Solder wire reaches a robot's iron through a thin needle. The needle hangs by a flat link from a rod that leans 7° with the iron, and a small clamp must join link and rod.

What it has to do, measured from the rod's axis:

- Slide and turn on the 5 mm rod for setting, then hold by one screw, tightened with a hex key from the right.
- Carry the link, which lies flat on a face 6 mm ahead of the axis. The link's M2.5 screw is 6.2 mm to the left, level with the holding screw. When it is loosened, the link must swing.
- Resist 10 N from the wire.
- Withstand flux and the warmth of an iron at 450 °C, about 50 mm above its tip.
- 400 a year.

A plain block is enough: 16.5 mm wide, 12 mm deep and 9 mm high. It is sawn from flat bar, then drilled and tapped in a jig, with no milling. Stainless steel 303 cuts cleanly and stands up to flux, and its threads survive being set again and again.

The rod's hole is 5.1 mm, so the clamp slides by hand. An M3 screw from the right presses directly on the rod through 4.4 mm of thread. With 1 kN of screw force and a friction of 0.15 on both sides of the rod, it resists about 750 N mm. Even if the wire's 10 N all acted at the link's screw, 6.2 mm off the axis, they would make only 62 N mm.

The link's M2.5 thread runs through the whole depth. It leaves 2.4 mm of steel towards the rod and 2 mm to the outside. Both screws are at half height, so the block has no upper or lower side when it is fitted.

The part in build123d (millimetres):

```python
"""Rod clamp. The origin is on the rod's axis; z runs up the rod from the height of the iron's tip, and the front faces -y."""

from build123d import *

RIGHT = (1, 0, 0)
BACK = (0, 1, 0)
UP = (0, 0, 1)
PITCH = {2.5: 0.45, 3: 0.5, 4: 0.7, 5: 0.8, 6: 1, 8: 1.25}
TAP_DRILL = {2.5: 2.05, 3: 2.5, 4: 3.3, 5: 4.2, 6: 5, 8: 6.8}
ROD_D = 5
SWIVEL = 12
SWIVEL_X = (-9.5, 7)
ROD_CLAMP_Z = (47, 56)
LINK_X = -6.2
LINK_Z = (28, 51.5)
CUT = Mode.SUBTRACT


def facing(point, way, across=None):
    """A place whose z points that way."""
    return Location(Plane(point, across or (BACK if abs(way[0]) > 0.9 else RIGHT), way) if across or not (way[0] and way[1]) else Plane(point, z_dir=way))


def span(size, middle=0):
    return (middle - size / 2, middle + size / 2)


def block(xs, ys, zs, mode=Mode.ADD):
    with Locations((sum(xs) / 2, sum(ys) / 2, sum(zs) / 2)):
        Box(abs(xs[1] - xs[0]), abs(ys[1] - ys[0]), abs(zs[1] - zs[0]), mode=mode)


def pegs(points, way, d, length, mode=Mode.ADD):
    with Locations(*[facing(p, way) for p in points]):
        Cylinder(d / 2, length, align=(Align.CENTER, Align.CENTER, Align.MIN), mode=mode)


def holes(points, way, d, depth):
    pegs(points, way, d, depth, CUT)


def tapped(points, way, m, depth, blind=False):
    """Threads at their major diameter; a blind one is drilled three pitches deeper."""
    holes(points, way, m, depth)
    if blind:
        holes(points, way, TAP_DRILL[m], depth + 3 * PITCH[m])


with BuildPart() as clamp:
    block(SWIVEL_X, span(SWIVEL), ROD_CLAMP_Z)
    holes([(0, 0, ROD_CLAMP_Z[0])], UP, ROD_D + 0.1, SWIVEL)
    tapped([(0, 0, LINK_Z[1])], RIGHT, 3, SWIVEL_X[1])
    tapped([(LINK_X, -SWIVEL / 2, LINK_Z[1])], BACK, 2.5, SWIVEL)

result = clamp.part
```
